Above the hood of a winding machine, an opening on each side of the guard must be closed so that nobody reaches the overhead cylinders and beam, while a fitter can still see them. The opening is 192 mm wide and 355 mm high; from its lower front corner, three holders with M5 threads stand at 37 rearward and 344 up, 181 and 70, and 181 and 205, all on the inside, so the pane goes on from outside. The hall is at room temperature, snipped wire ends fly about, and 240 panes are needed a year.

A see-through guard that may be knocked should not splinter, so the pane is 5 mm polycarbonate. It is routed from flat sheet, with the holes and outline cut on one vacuum table. It weighs 0.19 × 0.353 × 0.005 × 1200 = 0.4 kg, which three screws hold easily.

At 190 x 353 mm it leaves 1 mm all round. Polycarbonate grows about 0.07 mm per metre and kelvin, so a 30 K rise adds 0.353 × 0.07 × 30 = 0.7 mm to the height, and the pane still doesn't jam in its frame.

The three holes are 6 mm for M5 screws, which gives 0.5 mm each way for the holders' positions in their slots. Their centres lie 10 mm inside the nearest edge. The corners are rounded to 2 mm. As the sheet is flat and the holes go straight through, the same pane fits the left and the right side.

The part in FreeCAD (millimetres):

```python
"""Side pane."""

import FreeCAD as App
import Part
from FreeCAD import Vector

HOOD_Z = 1235
GUARD_Z = 1620
PROFILE = 30
HEAD_Z = GUARD_Z - PROFILE
MID_POST_Y, REAR_POST_Y = 333, 555
DOORWAY_Y, GUARD_BACK_Y = MID_POST_Y - PROFILE / 2, REAR_POST_Y - PROFILE / 2
PANE_T = 5
HOLDER_HOLE = 11
SIDE_HOLDER_Y = 385
SIDE_HOLDER_ZS = (1305, 1440)


def rounded(xs, ys, zs, radius):
    """A block with round upright corners."""
    block = Part.makeBox(xs[1] - xs[0], ys[1] - ys[0], zs[1] - zs[0], Vector(xs[0], ys[0], zs[0]))
    upright = [e for e in block.Edges if e.BoundBox.ZLength > (zs[1] - zs[0]) / 2]
    return block.makeFillet(radius, upright)


def make_pane(us, vs, holes):
    """A pane for the opening us by vs, with 1 of play all round and its origin in the middle."""
    u0, v0 = sum(us) / 2, sum(vs) / 2
    u, v = us[1] - u0 - 1, vs[1] - v0 - 1
    pane = rounded((-u, u), (-v, v), (0, PANE_T), 2)
    drills = [Part.makeCylinder(6 / 2, PANE_T + 2, Vector(u - u0, v - v0, -1)) for u, v in holes]
    return pane.cut(drills)


holes = [(SIDE_HOLDER_Y, HEAD_Z - HOLDER_HOLE)] + [(GUARD_BACK_Y - HOLDER_HOLE, z) for z in SIDE_HOLDER_ZS]

result = make_pane((DOORWAY_Y + PROFILE, GUARD_BACK_Y), (HOOD_Z, HEAD_Z), holes)
Part.show(result)
```
